Along each long edge of a trolley's two decks a member must join two steel corner lugs, 22 mm square and 26 mm high, whose facing sides are 638 mm apart. It carries half a deck's load, 368 N spread along it, and a push on the handle puts up to 55 N·m into one end. From its middle, the deck above has blind pilots for 4.8 mm tapping screws at 100 mm each way, driven from below; the deck leaves a recess 23 mm wide, and its rim hides 24.5 mm of height. On the lower tier, two 112 mm wide cross-members that carry the castors also join its inner face, centred 228 mm from its middle one way and 256 mm the other. Indoor use; 16,000 a year.

The end moment governs. A 20 x 20 x 1.5 mm tube has a section modulus of about 608 mm³ with its rounded corners. The push gives 55,000 / 608 = 90 MPa, and the goods add 368 x 638 / 12 = 19,600 N·mm, or 32 MPa. That makes about 123 MPa, just over half the yield of S235. A 15 mm square tube of the same wall has about 310 mm³ and would reach 240 MPa, past yield.

Square tube gives the deck a flat seat and the lugs a square end to weld to. It is stock, so the bar is only sawn to 638 mm, drilled and, once welded, powder coated. Two 6.5 mm holes go straight through at ±100 mm. They clear the 4.8 mm screws with room for the deck's shrinkage, and they vent the closed tube during welding.

The part in CadQuery (millimetres):

```python
"""Side bar."""

import cadquery as cq

CROSS_RIBS = (0, 50, 100, 165)
SHELF_SCREW_Y = CROSS_RIBS[2]
TUBE = 22
POST_Y = 330
TUBE_WALL, BAR, BAR_R, BAR_HOLE = 1.5, 20, 2, 6.5
BAR_L = 2 * POST_Y - TUBE

bore = (
    cq.Workplane("XY")
    .box(BAR - 2 * TUBE_WALL, BAR_L, BAR - 2 * TUBE_WALL)
    .edges("|Y")
    .fillet(BAR_R - TUBE_WALL)
)

bar = (
    cq.Workplane("XY")
    .box(BAR, BAR_L, BAR)
    .edges("|Y")
    .fillet(BAR_R)
    .cut(bore)
    .faces(">Z")
    .workplane(origin=(0, 0, 0))
    .pushPoints([(0, -SHELF_SCREW_Y), (0, SHELF_SCREW_Y)])
    .hole(BAR_HOLE)
)

result = bar
```
